Three small pins are needed in the belt tensioners of each mower, and one design should do for all.

- Two pins hold a tension spring on a lever. The lever is 10 mm thick, with a 10.2 mm hole. The spring is 25 mm in diameter with 3 mm wire; it pulls sideways with 220 N, must clear the lever's top, and its hook mustn't creep up or off.
- The third stands in a 10.2 mm hole in a 3 mm deck. It stops one of these levers, whose underside is 3 mm above the deck.
- All are permanent, and exposed to vibration and damp.
- 900 a year.

The spring sets the height. Its radius is 12.5 mm and the lever is 10 thick, so the hook must sit more than 22.5 mm above the lever's underside. I put it at 24, which leaves 1.5 mm under a level spring.

There a groove 4 mm wide and 7 in diameter holds the 3 mm wire against creeping either way. The pin is 10 mm in diameter and 30 long, leaving a full collar above the groove.

Bending is greatest where the pin leaves the lever: 220 × 14 = 3.1 N m, or 31 MPa. In the groove it is lower still, so S235 is enough, and it welds to lever and deck.

In the deck the same pin stands 27 mm proud. The lever meets it between 3 and 13 mm up, on plain shank well below the groove. Bar stock is grooved, chamfered at the top and parted off in one turning operation.

The model, in build123d:

```python
"""Anchor pin."""

from functools import cache
from build123d import *

BASE = (Align.CENTER, Align.CENTER, Align.MIN)
EDGE = 0.5
ANCHOR_D, ANCHOR_H, ANCHOR_GROOVE_Z = 10, 30, 24


def spin(*points, mode=Mode.ADD):
    """Revolves the outline (radius, z) about z."""
    with BuildSketch(Plane.XZ) as outline:
        Polygon(*points, align=None)
    revolve(outline.sketch, Axis.Z, mode=mode)


ANCHOR_GROOVE_D, ANCHOR_GROOVE_W = 7, 4


@cache
def make_anchor_pin():
    with BuildPart() as pin:
        Cylinder(ANCHOR_D / 2, ANCHOR_H, align=BASE)
        chamfer(pin.edges().group_by(Axis.Z)[-1], EDGE)
        low, high = ANCHOR_GROOVE_Z - ANCHOR_GROOVE_W / 2, ANCHOR_GROOVE_Z + ANCHOR_GROOVE_W / 2
        spin((ANCHOR_GROOVE_D / 2, low), (ANCHOR_D, low), (ANCHOR_D, high), (ANCHOR_GROOVE_D / 2, high), mode=Mode.SUBTRACT)
    return pin.part


result = make_anchor_pin()
```
